A one-shot fuel valve is screwed onto a flat manifold face, and something between the two has to hold and squeeze its two O-rings. The rings are EPDM, 4.5 mm inside with a 2 mm cord, and seal hydrazine at 12 bar round two 3.5 mm ports 32 mm apart. The valve's flange is 46 × 28 mm. From its centre, with the ports along x, four M3 screws pass at (−8, −10.5), (−8, 10.5), (8, −10.5) and (4, 10.5). Both faces are plain, without grooves. The yearly need is 24.

With no grooves in valve or manifold, a flat plate can be the groove. Its thickness sets the squeeze: 1.5 mm under a 2 mm cord is 25 %, and the screws then pull metal onto metal, so the torque cannot change it.

Each port gets an 8.5 mm hole, exactly the ring's outside diameter. Pressure pushes the ring outward, and the hole's edge stops it. The free space toward the port takes the rubber that is squeezed sideways.

The outline repeats the flange, 46 × 28 mm with 4 mm corners, so the valve sits level under its screws. Four 3.4 mm holes pass the M3 screws. The odd one at x = 4 also keeps the plate from going on the wrong way round.

It is cut by laser from 5052 sheet and tumbled, which takes off the burrs that would cut a ring.

The part in CadQuery (millimetres):

```python
"""Pair seal plate. Holds an O-ring round each port and sets its squeeze"""

import cadquery as cq

PAIR_PORTS = 32
PAIR_TOWERS = 16
PAIR_L = 46
PAIR_KEY = 4  # one screw stands so far off the pattern, and the valve pair goes on one way only
VALVE_W = 28
VALVE_SCREWS = 21
SEAL_PLATE_T, O_RING_BORE, O_RING_CORD = 1.5, 4.5, 2  # the rings are squeezed by a quarter
PAIR_SCREWS = [(a * PAIR_TOWERS / 2 - PAIR_KEY * (a == b == 1), b * VALVE_SCREWS / 2) for a in (-1, 1) for b in (-1, 1)]
CLEAR = {3: 3.4, 4: 4.5, 5: 5.5, 6: 6.6}

VALVE_CORNER = 4
O_RING_D = O_RING_BORE + 2 * O_RING_CORD

result = (
    cq.Workplane("XY")
    .rect(PAIR_L, VALVE_W)
    .extrude(SEAL_PLATE_T)
    .edges("|Z")
    .fillet(VALVE_CORNER)
    .faces(">Z")
    .workplane(origin=(0, 0, SEAL_PLATE_T))
    .pushPoints([(s * PAIR_PORTS / 2, 0) for s in (-1, 1)])
    .hole(O_RING_D)
    .faces(">Z")
    .workplane(origin=(0, 0, SEAL_PLATE_T))
    .pushPoints(PAIR_SCREWS)
    .hole(CLEAR[3])
)
```
